- Sets the preload of two tapered roller bearings in a robot arm's hub, elbow or wrist.
- The bearings are 32012 (60 × 95 × 23 mm), with 78 mm nominal between their inner rings. The gap varies from hub to hub and is measured on each one; the finished spacer must be 0.03 mm shorter.
- A 60 mm shaft passes through, and a lock nut clamps the inner rings solid against the spacer.
- The hub's bore between the bearings is 85 mm. The outer rings are already pressed in when the spacer goes in, and they leave 82 mm.
- The hub's axis is horizontal when the shaft is pushed in blind.
- Grease enters at the middle of the hub and must reach both bearings.
- 400 a year.

The length can't be a drawing size, so the spacer is turned 0.45 mm long on each face and ground to suit its hub. C45 turns and grinds cleanly. The tube is 67 mm outside and 60.2 inside, which leaves flat end faces 1.4 mm wide between the chamfers for the bearing rings. A tube of 70 mm would make them about 3 mm wide, but that is 3 mm too large in diameter: the spacer meets the small ends of the inner rings, where the bearing tables allow a 32012 a shoulder of 67 mm at most, and beyond that it can rub on the roller cages.

A plain tube of 67 mm would drop 9 mm off the axis in the 85 mm bore, and the shaft would butt against its end. So it has a collar in the middle, 80 mm in diameter and 20 wide. That lets it sag only 2.5 mm, and the 1.5 mm chamfers in its mouths help the shaft's tapered tip to find the hole. At 80 mm the collar still passes the fitted outer rings.

Grease arrives over the collar and flows off both ways through the 2.5 mm gap round it.

CAD program (FreeCAD, mm):

```python
"""Cone spacer."""

import math
import FreeCAD as App
import Part
from FreeCAD import Vector

TAPER_ROLLER, CUP_BORE = (60, 95, 23), 82  # 32012
SEAL_W = 8

HUB_Z = 72
CUP_Z = HUB_Z - SEAL_W - 2 - TAPER_ROLLER[2]  # where the cups bear


def chamfered(points, at, size):
    """The profile with the corners numbered in at broken at 45 degrees."""
    out = []
    for k, p in enumerate(points):
        toward = lambda q: tuple(a + (b - a) * size / math.dist(p, q) for a, b in zip(p, q))
        out += [toward(points[k - 1]), toward(points[(k + 1) % len(points)])] if k in at else [p]
    return out


def collared_profile(inside, outside, length, collar, wide, lead=0.5):
    """A spacer with a collar in its middle, which keeps it within reach of its lead-in until the shaft is in."""
    low, high = (length - wide) / 2, (length + wide) / 2
    points = chamfered([(inside / 2, 0), (outside / 2, 0), (outside / 2, low), (collar / 2, low), (collar / 2, high), (outside / 2, high), (outside / 2, length), (inside / 2, length)], (1, 3, 4, 6), 0.5)
    return chamfered(points, (0, len(points) - 1), lead)


CONE_SPACER = collared_profile(TAPER_ROLLER[0] + 0.2, 67, 2 * CUP_Z, CUP_BORE - 2, 20, 1.5)  # a tube over 67 can rub on the bearings' cages
profile = [Vector(x, 0, z) for x, z in CONE_SPACER]

face = Part.Face(Part.makePolygon(profile + profile[:1]))
result = face.revolve(Vector(0, 0, 0), Vector(0, 0, 1), 360)
Part.show(result)
```
